Inside a tablet press's cabinet, a belt drive runs behind a window in the cast base, and fitters must not touch it when the service door is open. A switch on that door stops the drive, and the press's isolator can be locked off. Take y along the wall from the machine's centre and z up from the floor. The window spans y -300 to 300 and z 75 to 672 in a 10 mm wall. Both pulleys lie at y 160, at z 196 and 540, and the belt reaches 63 mm from their centres. It runs 54 to 84 mm inside the wall's outer face, and the shaft ends come within 29 mm of that face. M6 threads wait at y 55 and 255, z 60 and 694. The window below y 0 must stay open for access. We need 40 a year.

The guard has to cover half a window and also stop a hand that comes round from the open half. One piece of 1.52 mm galvanised sheet does the first but only hinders the second: laser-cut, with a single bend and no tooling of its own.

The flat face lies on the wall's outside and spans z 48 to 704, so it overlaps the window by 27 mm below and 32 mm above. At the rear it overlaps by 12 mm. It clears the shaft ends by 29 mm.

The free edge, at about y 17, turns inward. This flange reaches 102 mm inside the wall's outer face, 18 mm past the belt's far edge, and screens the belt from the side. It is 565 mm long, so it passes through the 597 mm window with 20 mm to spare below and 12 mm above. Four 7 mm holes give the M6 screws some play on a cast wall.

The flange doesn't stop a hand that reaches in deeper than 102 mm and round its inner edge: the belt runs some 80 mm beyond. So the guard alone doesn't keep fitters safe. The door's switch stops the drive, but before anyone reaches into the open half the isolator must be locked off, and nobody may turn the drive by hand meanwhile.

A second bend doesn't cure this. A return behind the belt has to end before the pulleys' hubs, which begin at y 120, and a hand goes round that edge too and reaches the belt between the hubs. No single sheet stops the hand while half the window stays open, so this need isn't met, and the lead engineer has to choose. A second sheet screwed over the open half stops a hand on this side only, and it ends the free access. The base's rear wall has windows too, and through the upper one a hand reaches the belt some 110 mm inside that wall's outer face. A closed case round the whole belt stops both and keeps the access, but takes several pieces. Or the guard stays as it is, and fitters depend on the door's switch and the locked isolator. Until a cure is fitted, nobody reaches in from any side before the isolator is locked off.

The part in OpenSCAD (millimetres):

```openscad
// Belt guard. Closes the base's window over the belt and its pulleys

$fn = 96;
eps = 0.01;

SHEET = 1.52;
TOWER_X = 280;
GUARD_Y = [20, 312];
GUARD_Z = [48, 704];
BELT_GUARD_SCREWS = [for (y = [55, 255], z = [60, 694]) [y, z]];

y0 = GUARD_Y[0];
y1 = GUARD_Y[1];
z0 = GUARD_Z[0];
z1 = GUARD_Z[1];
low = z0 + 47;
high = z1 - 44;

step = 15;         // the flange's tab stands out this far from the face's edge
flange_length = 100;
corner = 6;
inner_corner = 3;
overlap = 1;       // the bend runs this far into both sheets

// The face in (y, z), with a tab that leads into the bend
module face_outline() {
    offset(r = -inner_corner) offset(delta = inner_corner)
        union() {
            offset(r = corner) offset(delta = -corner)
                translate([y0 + step, z0])
                    square([y1 - y0 - step, z1 - z0]);
            translate([y0, low])
                square([step + corner, high - low]);
        }
}

module face() {
    translate([-TOWER_X - SHEET, 0, 0])
        rotate([90, 0, 90])
            difference() {
                linear_extrude(SHEET) face_outline();
                for (p = BELT_GUARD_SCREWS)
                    translate([p[0], p[1], -eps])
                        cylinder(d = 7, h = SHEET + 2 * eps);
            }
}

// A quarter turn about the origin, with an inner radius of SHEET
module bend_outline() {
    polygon(concat(
        [for (i = [0:24]) let (a = 180 + i * 90 / 24) 2 * SHEET * [cos(a), sin(a)]],
        [[overlap, -2 * SHEET], [overlap, -SHEET]],
        [for (i = [0:24]) let (a = 270 - i * 90 / 24) SHEET * [cos(a), sin(a)]],
        [[-SHEET, overlap], [-2 * SHEET, overlap]]
    ));
}

module flange() {
    translate([-TOWER_X + SHEET, y0, 0]) {
        translate([0, 0, low])
            linear_extrude(high - low) bend_outline();

        translate([0, -SHEET, 0])
            rotate([90, 0, 0])
                linear_extrude(SHEET)
                    hull() {
                        translate([0, low])
                            square([overlap, high - low]);
                        for (z = [low + corner, high - corner])
                            translate([flange_length - corner, z])
                                circle(corner);
                    }
    }
}

union() {
    face();
    flange();
}
```
